Main body of a robot axis motor: it holds the stator and bolts to the arm. Distances run rearward from the mounting face; angles start at horizontal on the right, seen from the arm, and run anticlockwise.
- Arm: flat face, four M8 on a 125 mm circle at 45°; O-ring 105 × 3 keeps gear oil in.
- Front shield: 94.96 mm spigot, 6.6 long, shoulder on the mounting face; 3 mm dowel 43.8 above the axis.
- Stator: 86.09 across, 50 long, front at 17; up to 140 °C.
- Four M4 bolts, from behind the stator into the shield: 85 mm circle, 60° and 120° above and below, heads 7 mm.
- 3 mm lead sleeve, 42.2 from the axis at 180°.
- Rear cover at 79: spigot 94.96 × 5, four M5 on a 105 mm circle, 25° off vertical; 3 mm dowel at (13, 49.5).
- Nameplate 51 × 24 on top, held by two grooved pins 2 × 5, 46 mm apart.
- Torque 9 N m. Room: 135 mm square.
- 1,200 a year.

The body must lead heat out of the stator and give true seats at both ends, so I choose an A356 sand casting with turned bores. It parts level with the axis, with 1° of draft.

The stator bore is 86 mm in a 99 mm barrel, a 6.5 mm wall. The stator shrinks in with 0.09 mm of grip and stops on a shoulder of 82 mm, with an undercut in the corner so that it seats flat. At 140 °C the aluminium outgrows the steel by 0.1 mm, and the grip is gone. The four bolts, tightened to 2.2 N m, then press the stator on its shoulder with about 11 kN, which at a friction of 0.1 and a radius of 42 mm holds 46 N m against the 9. Both spigots get 95 mm registers.

The cover's screws lie at a radius of 52.5 mm, outside the barrel. Two pads, above and below, give their threads metal, and the upper one is the flat for the nameplate. The bolts' circle falls almost on the stator's edge, so their 4.5 mm channels are broached half into the wall; a fifth takes the lead sleeve.

The flange is 118 mm square and 10.5 thick, with corners cut. Spot faces leave 8 mm under the M8 heads. The O-ring's groove is 2.3 deep, which squeezes the 3 mm cord by 0.7.

The part in FreeCAD (millimetres):

```python
"""Housing.

The origin lies on the axis, in the mounting face. z runs forward, toward the arm, so that stations behind the face are negative; y is up, and x is to the right as seen from the arm.
"""

import math
import FreeCAD as App
import Part
from FreeCAD import Vector

DRAFT = 1  # outside of the castings
LEAD_IN = 0.5
CLEAR = {3: 3.4, 4: 4.5, 5: 5.5}  # clearance holes
PITCH = {3: 0.5, 4: 0.7, 5: 0.8}
FLANGE = 118
FLANGE_FLAT = 85
FLANGE_T = 10.5  # at the parting line
FLANGE_EDGE_R = 2
MOUNT_PCD, MOUNT_HOLE = 125, 9
MOUNT_ANGLES = [45, 135, 225, 315]
MOUNT_SPOT_D, MOUNT_SPOT_Z = 16, -8
MOUNT_RING, MOUNT_GROOVE = (105, 3), (3.8, 2.3)  # O-ring bore and cord, groove width and depth
BODY_D = 99
BODY_BLEND_R = 4
JOINT_Z = -79
COLLAR_D, COLLAR_L, COLLAR_SLOPE = 106, 5.5, 5.5
PAD_W, PAD_TOP, PAD_FRONT_Z = 55, 53, -42
PAD_SIDE_ANGLE, PAD_FRONT_ANGLE = 8, 17
PAD_ROOT = 34
PAD_EDGE_R, PAD_BLEND_R = 1.5, 2
REGISTER_D, REGISTER_L, NOSE_SEAT_Z = 95, 6, -7  # recesses for the spigots of the rear cover and of the front shield, here called the nose
SHOULDER_D, UNDERCUT, UNDERCUT_L = 82, 0.4, 2.5  # the stack's stop
DOWEL_D = 3
DOWEL_DEPTH = 6
DOWEL_AT = (13, 49.5)
NOSE_DOWEL_AT = (0, 43.8)
BOLT_PCD = 85
BOLT_ANGLES = [60, 120, 240, 300]
CHANNEL_W = CLEAR[4]
LEAD_ANGLE = 180
HEAD_POCKET_D, HEAD_POCKET_Z = 8, -66
PLATE_Z = -55
RIVET_SPACING = 46
RIVET_D = 2
RIVET_L = 5
RIVET_DEPTH = RIVET_L + 1
SCREW_PCD = 105
SCREW_ANGLE = 25
SCREW_ANGLES = [90 - SCREW_ANGLE, 90 + SCREW_ANGLE, 270 - SCREW_ANGLE, 270 + SCREW_ANGLE]
STATOR_D = 86
LAMINATION_T, LAMINATIONS = 0.5, 100
STACK_L = LAMINATION_T * LAMINATIONS  # pressed and welded to this height within one sheet's thickness; sheets are added or left out to suit
STACK_Z = -67
SCREW_THREAD = 11


def tan(angle):
    return math.tan(math.radians(angle))


def polar(radius, angle):
    return radius * math.cos(math.radians(angle)), radius * math.sin(math.radians(angle))


def on_circle(pcd, angles, z=0):
    return [Vector(*polar(pcd / 2, a), z) for a in angles]


def rounded_wire(corners):
    """A closed outline. Corners are (point, corner radius), with radius 0 for a sharp corner."""
    starts, ends, arcs = [], [], []
    for i, (point, radius) in enumerate(corners):
        if not radius:
            starts.append(point)
            ends.append(point)
            arcs.append(None)
            continue
        back = (corners[i - 1][0] - point).normalize()
        ahead = (corners[(i + 1) % len(corners)][0] - point).normalize()
        half_angle = back.getAngle(ahead) / 2
        inward = (back + ahead).normalize()
        reach = radius / math.tan(half_angle)
        start, end = point + back * reach, point + ahead * reach
        middle = point + inward * (radius / math.sin(half_angle) - radius)
        starts.append(start)
        ends.append(end)
        arcs.append(Part.Arc(start, middle, end).toShape())
    edges = []
    for i, arc in enumerate(arcs):
        if arc:
            edges.append(arc)
        edges.append(Part.LineSegment(ends[i], starts[(i + 1) % len(corners)]).toShape())
    return Part.Wire(edges)


def half_section(corners):
    """The section of a round piece, for revolve. Corners are (diameter, z) or (diameter, z, corner radius)."""
    return Part.Face(rounded_wire([(Vector(c[0] / 2, 0, c[1]), c[2] if len(c) == 3 else 0) for c in corners]))


def revolve(section):
    solid = section.revolve(Vector(0, 0, 0), Vector(0, 0, 1), 360)
    if solid.Volume < 0:  # a section that touches the axis can come out inside out
        solid.reverse()
    return solid


def drilled_hole(d, depth, way=-1):
    """The room of a blind hole from z = 0, with the drill's 118 degree point."""
    return revolve(half_section([(0, 0), (d, 0), (d, way * depth), (0, way * (depth + d / 2 / tan(59)))]))


def drill_depth(size, thread):
    return thread + 3 * PITCH[size]


def tapped_hole(size, thread, way=-1):
    """The room of a blind tapped hole: the thread at its major diameter, and the core hole under it."""
    core, depth = size - PITCH[size], drill_depth(size, thread)
    return revolve(half_section([(0, 0), (size, 0), (size, way * thread), (core, way * thread), (core, way * depth), (0, way * (depth + core / 2 / tan(59)))]))


def groove_diameters(ring, groove):
    """Inner and outer diameter of the face groove for an O-ring, which hugs its inner wall."""
    inner = ring[0] + 0.2
    return inner, inner + 2 * groove[0]


def pad_outline(height, top, front_z, rear_z, corner):
    """A level cut through a pad, at that height above the axis."""
    width, front = PAD_W + 2 * (top - height) * tan(PAD_SIDE_ANGLE), front_z + (top - height) * tan(PAD_FRONT_ANGLE)
    return rounded_wire([(Vector(-width / 2, height, rear_z), corner), (Vector(width / 2, height, rear_z), corner),
                         (Vector(width / 2, height, front), corner), (Vector(-width / 2, height, front), corner)])


def flange_cut(height, front):
    """A level cut through the flange, which is drafted from the axis's level."""
    width, back = FLANGE + (FLANGE_FLAT - 2 * abs(height)) * tan(DRAFT), abs(height) * tan(DRAFT) - FLANGE_T
    return rounded_wire([(Vector(-width / 2, height, back), FLANGE_EDGE_R), (Vector(width / 2, height, back), FLANGE_EDGE_R),
                         (Vector(width / 2, height, front), 0), (Vector(-width / 2, height, front), 0)])


def housing_skin(front=0, rear=JOINT_Z):
    """The outside of the housing between two stations. It parts level with the axis, and the pads are drawn up and down."""
    half, collar = FLANGE / 2, JOINT_Z + COLLAR_L

    flange = Part.makeLoft([flange_cut(h, front) for h in (-half, 0, half)], True, True).removeSplitter()
    back = half * tan(DRAFT) - FLANGE_T
    back_edges = [e for e in flange.Edges
                  if abs(abs(e.CenterOfMass.y) - half) < 1e-3 and abs(e.CenterOfMass.z - back) < 1e-3]
    flange = flange.makeFillet(FLANGE_EDGE_R - 0.2, back_edges)
    across_corners = (FLANGE + FLANGE_FLAT) / math.sqrt(2)
    square = Part.makeBox(across_corners, across_corners, front + FLANGE_T + 2,
                          Vector(-across_corners / 2, -across_corners / 2, -FLANGE_T - 1))
    flange = flange.common(square.rotated(Vector(0, 0, 0), Vector(0, 0, 1), 45))

    pad = Part.makeLoft([pad_outline(h, PAD_TOP, PAD_FRONT_Z, rear - 10, PAD_BLEND_R) for h in (PAD_ROOT, PAD_TOP)], True, True)
    pad = pad.makeFillet(PAD_EDGE_R, [e for e in pad.Edges if abs(e.CenterOfMass.y - PAD_TOP) < 1e-3])
    pads = Part.makeCompound([pad, pad.rotated(Vector(0, 0, 0), Vector(0, 0, 1), 180)])

    blend = BODY_D + 2.5 * BODY_BLEND_R
    body = revolve(half_section([(0, front), (blend, front), (blend, 1.2 - FLANGE_T), (BODY_D, -FLANGE_T, BODY_BLEND_R), (BODY_D, collar + COLLAR_SLOPE, BODY_BLEND_R),
                                 (COLLAR_D, collar, PAD_EDGE_R), (COLLAR_D, rear - 5), (0, rear - 5)]))
    skin = body.fuse(pads).removeSplitter()

    # the pads' roots, where they meet the body
    roots = []
    for e in skin.Edges:
        if e.BoundBox.ZMax > rear - 4 and abs(e.CenterOfMass.y) < BODY_D / 2:
            middle = Part.Vertex(e.valueAt((e.FirstParameter + e.LastParameter) / 2))
            if all(s.distToShape(middle)[0] < 1e-3 for s in (body, pads)):
                roots.append(e)
    skin = skin.makeFillet(PAD_BLEND_R, roots)
    skin = skin.cut(Part.makeBox(200, 200, 20, Vector(-100, -100, rear - 20)))
    return skin.fuse(flange).removeSplitter()


def face_groove_section(ring, groove, z):
    inner, outer = groove_diameters(ring, groove)
    return half_section([(inner, z), (outer, z), (outer, z - groove[1]), (inner, z - groove[1])])


def bolt_channel(angle):
    """The room of a round-bottomed channel along the bore, open toward the axis."""
    inner, outer, r = BOLT_PCD / 2 - 2 * CHANNEL_W, BOLT_PCD / 2, CHANNEL_W / 2
    outline = Part.Wire([
        Part.LineSegment(Vector(inner, -r, 0), Vector(outer, -r, 0)).toShape(),
        Part.Arc(Vector(outer, -r, 0), Vector(outer + r, 0, 0), Vector(outer, r, 0)).toShape(),
        Part.LineSegment(Vector(outer, r, 0), Vector(inner, r, 0)).toShape(),
        Part.LineSegment(Vector(inner, r, 0), Vector(inner, -r, 0)).toShape(),
    ])
    return Part.Face(outline).extrude(Vector(0, 0, JOINT_Z)).rotated(Vector(0, 0, 0), Vector(0, 0, 1), angle)


def make_housing():
    c = 2 * LEAD_IN
    register, stop = JOINT_Z + REGISTER_L, STACK_Z + STACK_L
    housing = housing_skin()
    cuts = [
        revolve(half_section([(0, 0), (REGISTER_D + c, 0), (REGISTER_D, -1.2), (REGISTER_D, NOSE_SEAT_Z), (SHOULDER_D + c, NOSE_SEAT_Z), (SHOULDER_D, NOSE_SEAT_Z - LEAD_IN),
                              (SHOULDER_D, stop), (STATOR_D + 2 * UNDERCUT, stop), (STATOR_D + 2 * UNDERCUT, stop - UNDERCUT_L + 1),
                              (STATOR_D, stop - UNDERCUT_L), (STATOR_D, register + LEAD_IN), (STATOR_D + c, register), (REGISTER_D, register),
                              (REGISTER_D, JOINT_Z + 1.2), (REGISTER_D + c, JOINT_Z), (0, JOINT_Z)])),
        revolve(face_groove_section(MOUNT_RING, MOUNT_GROOVE, 0)),
    ]
    for p in on_circle(MOUNT_PCD, MOUNT_ANGLES, -FLANGE_T - 1):
        cuts.append(Part.makeCylinder(MOUNT_HOLE / 2, FLANGE_T + 1, p))
    for p in on_circle(MOUNT_PCD, MOUNT_ANGLES, MOUNT_SPOT_Z - 5):
        cuts.append(Part.makeCylinder(MOUNT_SPOT_D / 2, 5, p))
    for angle in [*BOLT_ANGLES, LEAD_ANGLE]:
        cuts.append(bolt_channel(angle))
    for p in on_circle(BOLT_PCD, BOLT_ANGLES, JOINT_Z):
        cuts.append(Part.makeCylinder(HEAD_POCKET_D / 2, HEAD_POCKET_Z - JOINT_Z, p))
    for p in on_circle(SCREW_PCD, SCREW_ANGLES, JOINT_Z):
        cuts.append(tapped_hole(5, SCREW_THREAD, 1).translated(p))
    cuts.append(drilled_hole(DOWEL_D, DOWEL_DEPTH, 1).translated(Vector(*DOWEL_AT, JOINT_Z)))
    cuts.append(drilled_hole(DOWEL_D, DOWEL_DEPTH).translated(Vector(*NOSE_DOWEL_AT, NOSE_SEAT_Z)))
    for side in (-1, 1):
        rivet_hole = drilled_hole(RIVET_D, RIVET_DEPTH).rotated(Vector(0, 0, 0), Vector(1, 0, 0), -90)
        cuts.append(rivet_hole.translated(Vector(side * RIVET_SPACING / 2, PAD_TOP, PLATE_Z)))
    for tool in cuts:
        housing = housing.cut(tool)
    return housing


result = make_housing()
Part.show(result)
```
